- Lies on the end of a robot's metal spine and carries three touch switches. It also stops the caster's swivel nut from turning, since no spanner can reach that nut once the switches are on.
- Datum: the swivel axis, on the spine's top face; x sideways, y forward.
- Swivel nut: M3, 5.5 mm across flats and 2.4 mm high, standing on the spine. The screw's end reaches 2.5 mm above the spine.
- Switches: M2 screws at y = −3 and x = −15.15, −5.65, 5.65, 15.15 and 24.65. The cases cover y from −5.9 to 4.3 and x from −20.3 to 29.8.
- Bare solder lugs leave the switches backward, 1.6 mm above their seat.
- The spine's end bar reaches x = ±29 and y from −8.5 to 4.5. Nothing may stand ahead of it.
- Two a year.

Live lugs pass 1.6 mm above this plate, so it should insulate. I use phenolic laminate, which also stays flat under the screws.

Its thickness follows from the nut and the screw's end. At 3 mm the nut lies 0.6 mm and the screw's end 0.5 mm below the switches. The outline matches the spine's bar, 58 × 13 mm with 2 mm corners.

The nut sits in a slot 5.7 mm wide and 9 mm long. Its straight sides are 3.3 mm long, just more than one flat of the nut, so they hold it with 0.2 mm of play. The round ends suit a milling cutter. A slot 3 mm longer would break into the nearest screw holes, which are 0.95 mm away. Those five holes are 2.4 mm for the M2 screws. Everything is machined from one side, with the sheet taped down.

The part in CadQuery (millimetres):

```python
"""Switch plate. A bar of laminate about the swivel screw, whose nut it keeps from turning in a slot under the microswitches"""

import cadquery as cq

M2_HOLE = 2.4
SPINE_END = 159.5
SPINE_CORNER = 2
SWIVEL_Y = 155
SWITCH_PITCH = 9.5
SIDE_SWITCH_AT = (10.4, 152)
MIDDLE_SWITCH_AT = (SIDE_SWITCH_AT[0] + SWITCH_PITCH, SIDE_SWITCH_AT[1])  # on top of the right one, with which it shares a screw
PLATE_T, PLATE_W, PLATE_BAR, NUT_SLOT = 3, 58, 13, (9, 5.7)
PLATE_Y = SPINE_END - PLATE_BAR / 2
SWITCH_SCREWS = sorted({(round(x + side * SWITCH_PITCH / 2, 2), SIDE_SWITCH_AT[1]) for x in (-SIDE_SWITCH_AT[0], SIDE_SWITCH_AT[0], MIDDLE_SWITCH_AT[0]) for side in (-1, 1)})

plate = (
    cq.Workplane("XY")
    .center(0, PLATE_Y - SWIVEL_Y)
    .rect(PLATE_W, PLATE_BAR)
    .extrude(PLATE_T)
    .edges("|Z")
    .fillet(SPINE_CORNER)
    .faces(">Z")
    .workplane(origin=(0, 0, PLATE_T))
    .slot2D(*NUT_SLOT)
    .cutThruAll()
    .pushPoints([(x, y - SWIVEL_Y) for x, y in SWITCH_SCREWS])
    .hole(M2_HOLE)
)

result = plate
```
